Please design the lid over the radio bay of a survey drone, 60 a year. Datum: x forward from the wing's leading edge, z up from the belly.

The opening in the pod's top runs from x = -149 to -309, 31 mm wide at the front and 16 mm at the rear. The deck around it falls from z = 151 at x = -136 to 147 at -190, 145 at -240, 144 at -300 and 143 at -360, and is rounded crosswise. Two crossbars in the opening, at x = -155 and -303, have M3 threads on the centreline; their tops are at z = 138. A 4.8 mm screw hole in the deck at x = -345 should be covered too.

A satellite receiver with a compass lies under the lid at x = -280 and must see the sky through it. The only load is the airflow, up to 25 m/s.

The receiver rules out metal, and the lid has to follow a deck that curves both ways. PA12 from the powder printer does both, printed on end against warping.

The lid lies on top of the skin and needs no recess. It overlaps the opening by 4 mm at the sides and 8 mm in front, and runs aft to x = -376, which covers the screw hole. The rim is 1.65 mm thick; between the screws the inside is relieved to 1.05 mm.

The crossbars lie below the deck, so two 10 mm bosses reach down to them at z = 138. The screw heads sit inside the bosses at z = 144, below the lid's surface. The screws are stainless because of the compass.

The part in build123d (millimetres):

```python
"""Rear hatch."""

import math
from bisect import bisect
from functools import cache
from itertools import accumulate
from build123d import *

POD_WALL = 1.05
M3_CLEAR = 3.4
NOSE_X = 184
POD_END = -392
POD_ROWS = [  # x, half width, belly, deck, widest line, fullness above it and below it
    (-398, 10, 118, 138, 128, 2.0, 2.0),
    (-360, 20, 100, 143, 126, 2.3, 2.0),
    (-300, 33, 69, 144, 117, 2.5, 2.1),
    (-240, 44, 37, 145, 103, 2.5, 2.2),
    (-190, 52, 15, 147, 90, 2.5, 2.4),
    (-136, 57, 8, 151, 83, 2.5, 2.5),
    (-75, 60, 4, 153, 80, 2.5, 2.5),
    (0, 61, 1.8, 150, 78, 2.5, 2.5),
    (50, 60, 3, 148, 76, 2.5, 2.5),
    (94, 56, 11, 139, 75, 2.4, 2.4),
    (140, 45, 26, 122, 74, 2.2, 2.2),
    (190, 32, 41, 105, 73, 2.0, 2.0),
]
LEDGE = 4
LID = [(-141, 20), (-230, 17), (-310, 12), (-376, 6)]  # rear hatch: x, half width
LID_T = 1.8
LID_SCREWS, LID_FLOOR, LID_SEAT = (-155, -303), 138, 144  # x, top of the inserts, heads' seat
SIDES = (1, -1)  # left, right
UP = (Align.CENTER, Align.CENTER, Align.MIN)
CUT, KEEP = Mode.SUBTRACT, Mode.INTERSECT


def sin(degrees):
    return math.sin(math.radians(degrees))


def cos(degrees):
    return math.cos(math.radians(degrees))


def between(rows, x):
    """The row at x, on curves that pass through the given rows and never overshoot them."""
    rates = [[(v - u) / (b[0] - a[0]) for u, v in zip(a, b)] for a, b in zip(rows, rows[1:])]
    slopes = [rates[0], *([2 * p * q / (p + q) if p * q > 0 else 0 for p, q in zip(a, b)] for a, b in zip(rates, rates[1:])), rates[-1]]
    k = min(max(bisect([r[0] for r in rows], x) - 1, 0), len(rows) - 2)
    h = rows[k + 1][0] - rows[k][0]
    t = (x - rows[k][0]) / h
    return [(1 + 2 * t) * (1 - t) ** 2 * a + t * (1 - t) ** 2 * h * p + t * t * (3 - 2 * t) * b + t * t * (t - 1) * h * q
            for a, b, p, q in zip(rows[k], rows[k + 1], slopes[k], slopes[k + 1])]


def ring(rows, x, wall=0.0):
    """A body's section across x, or that of its room: two half superellipses that meet at the widest line."""
    row, ahead = between(rows, x), between(rows, x + 1)
    half, z0, z1 = (row[i] + way * wall * math.hypot(1, ahead[i] - row[i]) for i, way in ((1, -1), (2, 1), (3, -1)))
    mid, points = row[4], []
    for high, power, way in ((z1 - mid, row[5], 1), (z0 - mid, row[6], -1)):
        fine = [Vector(x, way * half * math.copysign(abs(cos(t)) ** (2 / power), cos(t)), mid + high * abs(sin(t)) ** (2 / power)) for t in range(181)]
        run = [0, *accumulate((b - a).length for a, b in zip(fine, fine[1:]))]
        for k in range(10):
            i = bisect(run, s := run[-1] * k / 10) - 1
            points.append(fine[i] + (fine[i + 1] - fine[i]) * ((s - run[i]) / (run[i + 1] - run[i])))
    return Face(Wire([Edge.make_spline(points[15:] + points[:16], [(points[16] - points[14]) / 2] * 2, parameters=list(range(21)), scale=False)]))


def hull(rows, x0, x1, count, wall=0.0):
    return Solid.make_loft([ring(rows, x0 + (x1 - x0) * k / count, wall).outer_wire() for k in range(count + 1)])


@cache
def pod_skin():
    return hull(POD_ROWS, POD_END - 2, NOSE_X + 4, 28)


def lid_prism(inset, x0, x1):
    rows = LID[::-1]
    edge = [(x, between(rows, x)[1] - inset) for x in (x0, (x0 + x1) / 2, x1)]
    with BuildSketch(Plane.XY.offset(LID_FLOOR)) as plan:
        with BuildLine():
            for side in SIDES:
                ThreePointArc(*[(x, side * y) for x, y in edge])
            for x, y in edge[::2]:
                Line((x, y), (x, -y))
        make_face()
        fillet(plan.vertices(), 4)
    return Solid.extrude(plan.sketch.face(), Vector(0, 0, 30))


with BuildPart() as lid:
    add(pod_skin().moved(Pos(0, 0, LID_T)))
    add(lid_prism(0, LID[0][0], LID[-1][0]), mode=KEEP)
    add(pod_skin().moved(Pos(0, 0, 0.15)), mode=CUT)
    add(pod_skin().moved(Pos(0, 0, LID_T - POD_WALL)) & lid_prism(LEDGE, LID_SCREWS[0] - 8, LID_SCREWS[1] + 8), mode=CUT)
    for x in LID_SCREWS:
        with Locations((x, 0, LID_FLOOR)):
            Cylinder(5, between(POD_ROWS, x)[3] + 0.8 - LID_FLOOR, align=UP)
            Cylinder(M3_CLEAR / 2, 20, align=UP, mode=CUT)
        with Locations((x, 0, LID_SEAT)):
            Cylinder(3.1, 20, align=UP, mode=CUT)

result = lid.part
```
